We need the rear housing of a peristaltic pump head. It carries the rotor's rear bearing and takes the push of the cam that shuts the head.

Datum: rotor axis, and the plate it stands on (x, height, forward).

- Bearing 19×5, 3.5 to 8.5 forward.
- Front housing meets it at 8.5, with 7 mm spigots 2 long at (±32, -13), bored for M4 screws. Two 2.9 mm tapping screws from behind hold it, in 6.6 mm bosses at (±20, -22) that end 27.2 forward.
- Plate pegs 4.5×3 at (±19, -1.5).
- Cam 24×5, 0.3 to 5.3 forward, centre at height 51.8, moving between x 1.5 and -7. It pushes up with 100 N on a 26×5×2 bronze strip.
- Camshaft, 14 across, rises from 45 to 58.8.
- Pressure block rises with it. Its 6.6 mm posts at (±25, 23) pass through; its channels, with inner walls at x ±33.2, need guiding to 0.1.

Outline: 92 wide, height -36 to 69. Spilled liquid must drain. 3,000 yearly.

The job mixes a bearing seat, a cam track and guides in one shallow shell, which is work for a moulding. I choose polysulfone because the 100 N stands on it for as long as the head is shut, and it creeps little.

The shell is 8.5 mm deep with 3 mm walls. Near the top a ribbed frame encloses the cam. Its window is 39 mm wide, which leaves the cam room to move sideways, and 24.2 mm high, so the cam drives the block both up and down. The strip sits in a pocket under the crown. Ribs tie the frame to the bearing boss, and the screw bosses to the outer wall.

Two rails, 3 × 3 mm and 28 mm long, stand in the block's channels with 0.1 mm of play. Sockets for the spigots bring the front bearing in line with this one. Slots let shaft and posts rise.

Two 8 × 3 mm notches in the bottom wall are the drains. Walls and ribs have 0.6° of draft.

CAD program (CadQuery, mm):

```python
"""Head back. x across, y up, z forward from the rotor's axis; the face of the plate it stands on is at z = 4."""

from math import cos, radians, tan
import cadquery as cq

M4_HOLE = 4.5
HEAD_W, HEAD_TOP, HEAD_BOTTOM, ARCH_R, TOP_R, BOTTOM_R = 92, 69, -36, 80, 22, 24
PLATE_T = 4
BACK_Z = 12.5
WALL, WEB, RIB, DRAFT, PLAY, SLIP, CLOSE = 3, 2.5, 1.8, 0.6, 0.2, 0.15, 0.05
DRAINS, DRAIN_W, DRAIN_H, SPIGOT_D, SPIGOT_L = (-12, 12), 8, 3, 7, 2
RAIL_T, RAIL_H, RAIL_Y, SPINE_X = 3, 3, (2, 30), (15, 36)
EYE_D = 15
PEG_D = 4.5
PEGS = [(-19, -1.5), (19, -1.5)]
THUMBSCREWS = [(-32, -13), (32, -13)]
THUMB_BOSS = 8.6
TIES = [(-20, -22), (20, -22)]
POSTS = [(-25, 23), (25, 23)]
POST_D = 6.6
TIE_HOLE = 3.3
MAIN_BEARING = (10, 19, 5)
SNUG = 0.01
LEVER_Y = 45
LEVER_Z = 35
LEVER_SLOT = 7.6
CAMSHAFT_D = 14
CAM_D = 24
THROW = 7
OVER_CENTRE = 12
STRIP_L = 26
STRIP_T = 2
FRAME_R = 8
CHANNEL_X = 33.4
MAIN_SEAT = MAIN_BEARING[1] + SNUG
BEARING_Z = BACK_Z - MAIN_BEARING[2]
WEB_Z = LEVER_Z - LEVER_SLOT / 2
CAM_Y = THROW * cos(radians(OVER_CENTRE))
LIFT = 2 * THROW
STRIP_Y = LEVER_Y + CAM_Y + CAM_D / 2 + CLOSE


def drafted(sketch, root, tip):
    """Extrudes a sketch from z = root to z = tip, narrowing toward the tip."""
    solid = cq.Workplane("XY").placeSketch(sketch).extrude(abs(tip - root), taper=DRAFT)
    if tip < root:
        solid = solid.mirror("XY")
    return solid.translate((0, 0, root))


def bosses(places, d, root, tip):
    """Drafted round bosses, or cored holes, d across at the tip."""
    height = abs(tip - root)
    cone = cq.Solid.makeCone(
        d / 2 + height * tan(radians(DRAFT)), d / 2, height, dir=cq.Vector(0, 0, tip - root)
    )
    return (
        cq.Workplane("XY", origin=(0, 0, root))
        .pushPoints(places)
        .eachpoint(lambda loc: cone.moved(loc))
    )


def rounds(places, d, z0, z1):
    """Plain holes, or pins, from z0 to z1."""
    return cq.Workplane("XY", origin=(0, 0, z0)).pushPoints(places).circle(d / 2).extrude(z1 - z0)


def head_outline(inset=0):
    return (
        cq.Sketch()
        .push([(0, HEAD_BOTTOM + inset + HEAD_TOP)])
        .rect(HEAD_W - 2 * inset, 2 * HEAD_TOP)
        .reset()
        .push([(0, HEAD_TOP - ARCH_R)])
        .circle(ARCH_R - inset, mode="i")
        .reset()
        .vertices(">Y")
        .fillet(TOP_R - inset)
        .reset()
        .vertices("<Y")
        .fillet(BOTTOM_R - inset)
        .reset()
    )


def patch(x0, x1, y0, y1):
    return cq.Sketch().push([((x0 + x1) / 2, (y0 + y1) / 2)]).rect(x1 - x0, y1 - y0).reset()


def drains(z):
    """Notches in the lowest wall, from z forward, let out what a split tube spills."""
    return (
        cq.Workplane("XY", origin=(0, 0, z))
        .pushPoints([(x, HEAD_BOTTOM + WALL / 2) for x in DRAINS])
        .rect(DRAIN_W, 2 * WALL)
        .extrude(DRAIN_H)
    )


inner, track, half = BACK_Z - WALL, STRIP_Y - CAM_D - PLAY, (CAM_D + LIFT + 1) / 2
back = (
    drafted(head_outline(), PLATE_T, BACK_Z)
    .cut(drafted(head_outline(WALL), PLATE_T, inner))
    .cut(drains(PLATE_T))
)

# the greased cam runs in this frame, under the wear strip
frame = (
    patch(-half - WEB, half + WEB, track - WEB, HEAD_TOP)
    .vertices("<Y")
    .fillet(FRAME_R + WEB)
    .reset()
)
for x, top in zip(SPINE_X, (LEVER_Y, HEAD_TOP)):  # ribs tie it to the peg bosses, and the screw bosses to the outer wall
    low = THUMBSCREWS[0][1]
    frame = frame.push([(-x, (low + top) / 2), (x, (low + top) / 2)]).rect(RIB, top - low).reset()
frame = frame.clean().face(head_outline(1), mode="i")
back = back.union(drafted(frame, inner, PLATE_T))

window = (
    patch(-half, half, track, STRIP_Y)
    .vertices("<Y")
    .fillet(FRAME_R)
    .reset()
    .vertices(">Y")
    .fillet(FRAME_R / 2)
    .reset()
)
strip = patch(-STRIP_L / 2 - PLAY, STRIP_L / 2 + PLAY, LEVER_Y, STRIP_Y + STRIP_T + CLOSE)
back = (
    back.cut(drafted(window, PLATE_T, inner))
    .cut(drafted(strip, PLATE_T, inner))
    .union(bosses([(0, 0)], MAIN_BEARING[1] + 2 * WEB, inner, BEARING_Z - 2))
    .union(bosses(THUMBSCREWS + PEGS, THUMB_BOSS, inner, PLATE_T))
    .union(drafted(patch(-RIB / 2, RIB / 2, MAIN_BEARING[1] / 2 + 1, track - 1), inner, BEARING_Z - 2))
    .union(bosses(TIES, POST_D, BACK_Z, WEB_Z))
)

rail = CHANNEL_X - PLAY / 2
for x in (rail, -rail - RAIL_T):  # the rails stand in the block's channels and take the rollers' side push
    back = back.union(drafted(patch(x, x + RAIL_T, *RAIL_Y), BACK_Z, BACK_Z + RAIL_H))

camshaft_slot = (
    cq.Workplane("XY", origin=(0, 0, inner))
    .pushPoints([(0, LEVER_Y + CAM_Y)])
    .slot2D(CAMSHAFT_D + LIFT + 2 * PLAY, CAMSHAFT_D + PLAY, 90)
    .extrude(WALL)
)
post_slots = (
    cq.Workplane("XY", origin=(0, 0, inner))
    .pushPoints([(x, y + THROW) for x, y in POSTS])
    .slot2D(POST_D + LIFT + 6 * PLAY, POST_D + 3 * PLAY, 90)
    .extrude(WALL)
)
back = (
    back.cut(camshaft_slot)
    .cut(post_slots)
    .cut(rounds([(0, 0)], MAIN_SEAT, BEARING_Z, BACK_Z))
    .cut(rounds([(0, 0)], EYE_D + 1, 0, BACK_Z))
    .cut(bosses(THUMBSCREWS, M4_HOLE, PLATE_T, BACK_Z))
    .cut(rounds(THUMBSCREWS, SPIGOT_D + SLIP, BACK_Z - SPIGOT_L - PLAY, BACK_Z))
    .cut(bosses(PEGS, PEG_D + CLOSE, PLATE_T, inner))
    .cut(bosses(TIES, TIE_HOLE, inner, WEB_Z))
)

result = back
```
